This plate is the base of a small racing quadcopter: four arms lie on it and the battery hangs beneath. Measure from its centre, with the nose forward and the arms at 45 degrees.

- Each arm is held by three M3 screws from above: two at radius 40.4 mm, 3 mm either side of the arm's middle line, and one on that line at 45.6 mm. They reach 2.5 mm below the plate's top face and must not come through, as motor leads pass below.
- The threads must outlast many arm changes.
- Four M3 countersunk screws enter from below on a 30.5 mm square, heads flush.
- The battery, 35 mm wide and 72 mm long, is centred 2.5 mm behind the datum and needs support along most of its length.
- A strap passes round the plate at mid-length, where the plate should be about as wide as the battery.
- A capacitor 10 mm in diameter lies above, 19.5 to 32 mm behind centre, with its axis 4.7 mm to the right of the middle line, and must be kept from the battery.
- Each motor lifts 14 N at radius 125 mm.
- 300 a year.

Threads and load settle the material. Titanium grade 2, 3 mm thick, gives the arm screws 2.5 mm of thread, five turns, and leaves 0.5 mm below their tips. Aluminium would be lighter, but its threads would wear sooner. Titanium galls on stainless steel screws, so their threads need anti-seize paste at every arm change. Pasted screws shake loose more easily, so their locking patch must be nylon, which still grips when greased; an adhesive one wouldn't bond. The outline is laser-cut, then the holes are drilled, tapped and countersunk.

The narrowest place is beside a 5 mm hexagonal opening, 30.5 mm from the centre. There 14 x 94.5 = 1,320 N mm acts on 5.3 x 3 mm, which is about 166 MPa against a yield of 275 MPa, with no help from other pieces.

A keel 16 mm wide runs from 30 mm ahead to 35 mm behind centre and bears 65 of the battery's 72 mm. It stays solid under the capacitor, whose round side overhangs the keel's right edge by 1.7 mm; the keel still holds the battery off it. Elsewhere hexagonal openings save weight, with 2.5 mm webs between those at the centre. The sides are drawn in to 35 mm across, where the strap passes.

The part in build123d (millimetres):

```python
"""Lower plate."""

import math
from build123d import *

M3 = 3
M3_CLEAR = 3.2
M3_SUNK_D = 6.72
PAD_R = 3
ARM_W = 10
LOWER_T, LOWER_WAIST = 3, 17.5  # the titanium plate under the arms
KEEL_W, KEEL_FRONT, KEEL_REAR, KEEL_CELL_Y = 16, -30, 35, -21  # its keel bears 65 mm of the pack's length and shields the capacitor
ROOT_R, ROOT_PITCH, LOBE_R, ROOT_TIP = 40.4, 6, 3.6, 50.2
NECK_R, NECK_T = 36.2, 6
ROOT_HOLES = [(ROOT_R, -ROOT_PITCH / 2), (ROOT_R, ROOT_PITCH / 2), (ROOT_R + ROOT_PITCH * math.sin(math.radians(60)), 0)]
STACK_PITCH = 30.5  # the standard square of 36 mm flight boards
ROUT_R = 1.3
CORE_CELL, CORE_PITCH, SPOKE_CELL, SPOKE_CELL_R = 7.5, 10, 5, 30.5  # hexagonal openings at the centre and toward each arm


def eased(face, inner, outer):
    """The face with its inside and outside corners rounded."""
    with BuildSketch(mode=Mode.PRIVATE) as outline:
        add(face)
        if inner:
            offset(amount=inner)
        offset(amount=-inner - outer)
        offset(amount=outer)
    return outline.sketch


def cell(across, corner):
    with BuildSketch(mode=Mode.PRIVATE) as hexagon:
        RegularPolygon(across / 2, 6, major_radius=False, rotation=30)
        fillet(hexagon.vertices(), corner)
    return hexagon.sketch


def root_face():
    """The plate's end under an arm, which takes three screws."""
    with BuildSketch(mode=Mode.PRIVATE) as root:
        half = [(NECK_R - 1, NECK_T - 0.5), (ROOT_R, NECK_T), (ROOT_TIP, ARM_W / 2)]
        Polygon(*[(r, -t) for r, t in half], *half[::-1], align=None)
        with Locations(*ROOT_HOLES[:2]):
            Circle(LOBE_R)
    return root.sketch


def cross_face(waist, *more):
    """The plate's outline: four roots joined by hollow arcs, and any more faces."""
    neck = Vector(NECK_R, -NECK_T).rotate(Axis.Z, 45)
    arc = ((neck.X - waist) ** 2 + neck.Y**2) / (2 * (neck.X - waist))
    with BuildSketch(mode=Mode.PRIVATE) as cross:
        Circle(neck.length)
        with PolarLocations(waist + arc, 4):
            Circle(arc, mode=Mode.SUBTRACT)
        with PolarLocations(0, 4, 45):
            add(root_face())
        for face in more:
            add(face)
    return eased(cross.sketch, 2, 0.8)


def keel_face():
    with BuildSketch(mode=Mode.PRIVATE) as keel, Locations((0, (KEEL_FRONT + KEEL_REAR) / 2)):
        RectangleRounded(KEEL_W, KEEL_REAR - KEEL_FRONT, PAD_R)
    return keel.sketch


with BuildPart() as plate:
    with BuildSketch():
        add(cross_face(LOWER_WAIST, keel_face()))
        add(cell(CORE_CELL, ROUT_R), mode=Mode.SUBTRACT)
        with PolarLocations(CORE_PITCH, 6):
            add(cell(CORE_CELL, ROUT_R), mode=Mode.SUBTRACT)
        with Locations((0, KEEL_CELL_Y)):
            add(cell(CORE_CELL, ROUT_R), mode=Mode.SUBTRACT)
        with PolarLocations(SPOKE_CELL_R, 4, 45):
            add(cell(SPOKE_CELL, ROUT_R), rotation=30, mode=Mode.SUBTRACT)
    extrude(amount=LOWER_T)
    with PolarLocations(0, 4, 45), Locations(*ROOT_HOLES):
        Hole(M3 / 2)  # tapped; the screws' tips stay 0.5 inside, clear of the leads
    with Locations(-Plane.XY), GridLocations(STACK_PITCH, STACK_PITCH, 2, 2):
        CounterSinkHole(M3_CLEAR / 2, M3_SUNK_D / 2, counter_sink_angle=90)  # no head stands out toward the pack

result = plate.part
```
